A monitor pole is held down by a bolt that comes up through the desk. This piece gives that bolt its thread inside the pole. Measure from the pole's lower end.

- The pole is mild steel tube with a bore of 30.9 mm. Its end face seats on a foot, so nothing may project beyond it.
- The bolt is M10, on the axis. Its tip reaches 14 mm into the pole through the thickest desk and 42 mm through the thinnest.
- The pull is 2.2 kN at overload. The piece must neither turn nor come loose when the bolt is tightened.
- It can't be reached once the pole is in use.
- 20,000 a year.

The bolt has to find enough thread within the first 14 mm of the pole, and the thread must be open at the top, since on thin desks the bolt runs on through. I make it 12 mm long, 1.2 times the bolt's diameter. The piece is set 3 mm back from the pole's end, where a weld bead has room. Through the thickest desk the bolt then still engages 11 mm of thread, more than the 8.4 mm height of a standard M10 nut.

Only the middle needs that length. A flange 4 mm thick fills the bore with 0.1 mm to spare all round, and an 18 mm boss carries the rest of the thread.

The shape suits cold heading, like a flange nut, followed by piercing and tapping. C10C steel heads well and welds to the pole, which stops the piece turning. The outer edges have 0.5 mm radii.

The model, in FreeCAD:

```python
"""Pole plug. Flanged nut for the desk bolt; z = 0 is the flange's lower face, 3 mm above the pole's lower end"""

import FreeCAD as App
import Part
from FreeCAD import Vector

INCH = 25.4
POLE_D = 1.375 * INCH
POLE_WALL = 2
POLE_BORE = POLE_D - 2 * POLE_WALL
PLUG_D = POLE_BORE - 0.2
PLUG_T = 4
PLUG_BOSS = 18
PLUG_H = 12
DESK_BOLT = 10

flange = Part.makeCylinder(PLUG_D / 2, PLUG_T)
boss = Part.makeCylinder(PLUG_BOSS / 2, PLUG_H - PLUG_T, Vector(0, 0, PLUG_T))
plug = flange.fuse(boss).removeSplitter()

circles = [e for e in plug.Edges if isinstance(e.Curve, Part.Circle)]
plug = plug.makeFillet(0.5, circles)

plug = plug.cut(Part.makeCylinder(DESK_BOLT / 2, PLUG_H + 2, Vector(0, 0, -1)))

result = plug
Part.show(result)
```
